If an evacuated glass jar of 312 mm diameter breaks, a round wall must catch the pieces while the operator can still watch the source inside. This part is a quarter of that wall. It is welded into a lower band and an upper rim, both of 335 mm inside diameter and 25 mm high, at the ends of a guard 454 mm high. Inside the band a hoop reaches 17 mm up, and inside the rim a doubler starts 8 mm above the lower edge, so 8 mm are left for a lap at each end. The sides are welded edge to edge to the next quarters. Some quarters carry a lifting handle, held by two M4 screws with 12 mm washers at heights of 51.8 and 154.0 mm from the guard's lower edge. These screws lie 32.25° from the panel's left edge, seen from outside, on one quarter and 29.25° on another. One handle, its grip 30 mm off the wall, may carry 257 N: 117 N for jar and guard, 5 N of drag and 135 N for a gasket that sticks. Plan for 160 panels a year, all alike.

The wall needs small holes and much open area. I use 0.8 mm sheet of 304 with hexagons 6.8 mm across flats, in 55 staggered rows 7.3 mm apart. They leave webs of 1.7 to 1.9 mm and an opening of 40/64 = 63%. Splinters narrower than 6.8 mm still fly through, so whoever is near the evacuated jar must wear safety glasses. A label on the mesh would cover holes that the operator looks through, so I ask the upper rim's designer for one on the outside of the rim, facing the operator: self-adhesive polyester, 120 mm long and 18 mm high on the rim's 25 mm, with the eye protection sign and the words "Glass splinters can pass this guard. Wear safety glasses."

The same holes take the handle screws. The row pitch and the 3° column pitch put a hole at each given place, so all four panels are identical, and the 12 mm washers bridge the hexagons. A handle's 257 N push or pull the wall at each screw with 257 × 30 / 102 = 75 N. The webs keep a fifth of the sheet's bending strength, so at a yield stress of 205 MPa it folds round a screw at 4π × 205 × 0.8² / 4 × 0.2 = 82 N. That holds, but only 1.1 times over, so a stuck gasket should be freed with both handles.

At 420 mm high, the panel laps each band by 8 mm. A plain margin of 9 mm keeps the holes out of the weld. At the sides the pattern runs on across the joint into the next quarter.

One hexagonal tool in a turret press makes every hole, which suits this volume without a special die. The sheet is then levelled, rolled to radius and passivated.

The part in FreeCAD (millimetres):

```python
"""Guard mesh. A quarter of the perforated wall: one column of staggered hexagons, repeated round the axis.
z = 0 is the panel's lower edge, 17 above the guard's lower edge; angles run from the panel's left edge, seen from outside."""

import math
import FreeCAD as App
import Part
from FreeCAD import Vector

GUARD_D = 338
GUARD_H = 454
BAND_H = 25
BAND_T = 1.5
MESH_R, MESH_T, MESH_LAP = GUARD_D / 2 - BAND_T, 0.8, 8
MESH_PANELS, MESH_COLUMNS, MESH_ROWS, MESH_ROW, MESH_HOLE = 4, 30, 55, 7.3, 6.8  # 63% open
MESH_H, MESH_STEP = GUARD_H - 2 * (BAND_H - MESH_LAP), 360 / MESH_PANELS / MESH_COLUMNS
MESH_EDGE = (MESH_H - (MESH_ROWS - 1) * MESH_ROW) / 2
ORIGIN = Vector(0, 0, 0)
AXIS_Z = Vector(0, 0, 1)


def spun(shape, angle):
    return shape.rotated(ORIGIN, AXIS_Z, angle)


def bearing(p):
    return math.degrees(math.atan2(p.y, p.x))


def turn(points, arc=360):
    """A profile (r, z) revolved about z."""
    corners = [Vector(r, 0, z) for r, z in points]
    return Part.Face(Part.makePolygon(corners + corners[:1])).revolve(ORIGIN, AXIS_Z, arc)


def hexagon(angle, z):
    """A hexagonal cutter through the wall, with a corner at the top."""
    r = MESH_HOLE / 2 / math.cos(math.radians(30))
    corners = [Vector(MESH_R - 3, r * math.sin(math.radians(a)), z + r * math.cos(math.radians(a)))
               for a in range(0, 360, 60)]
    cutter = Part.Face(Part.makePolygon(corners + corners[:1])).extrude(Vector(5, 0, 0))
    return spun(cutter, angle)


holes = [hexagon(a, MESH_EDGE + row * MESH_ROW) for row in range(MESH_ROWS)
         for a in (MESH_STEP * (k + (-1) ** row / 4) for k in (0, 1))]
column = turn([(MESH_R - MESH_T, 0), (MESH_R, 0), (MESH_R, MESH_H), (MESH_R - MESH_T, MESH_H)], MESH_STEP)
column = column.cut(holes)

# the cut sides of the column stay only at the two ends of the panel
first, last, skin = [], [], []
for f in column.Faces:
    angle = bearing(f.CenterOfMass)
    if abs(angle) < 1e-4:
        first.append(f)
    elif abs(angle - MESH_STEP) < 1e-4:
        last.append(f)
    else:
        skin.append(f)
skin = Part.makeCompound(skin)
faces = [f for k in range(MESH_COLUMNS) for f in spun(skin, k * MESH_STEP).Faces]

shell = Part.makeCompound(first + faces + [spun(f, (MESH_COLUMNS - 1) * MESH_STEP) for f in last])
shell.sewShape(1e-5)

result = Part.Solid(shell)
Part.show(result)
```
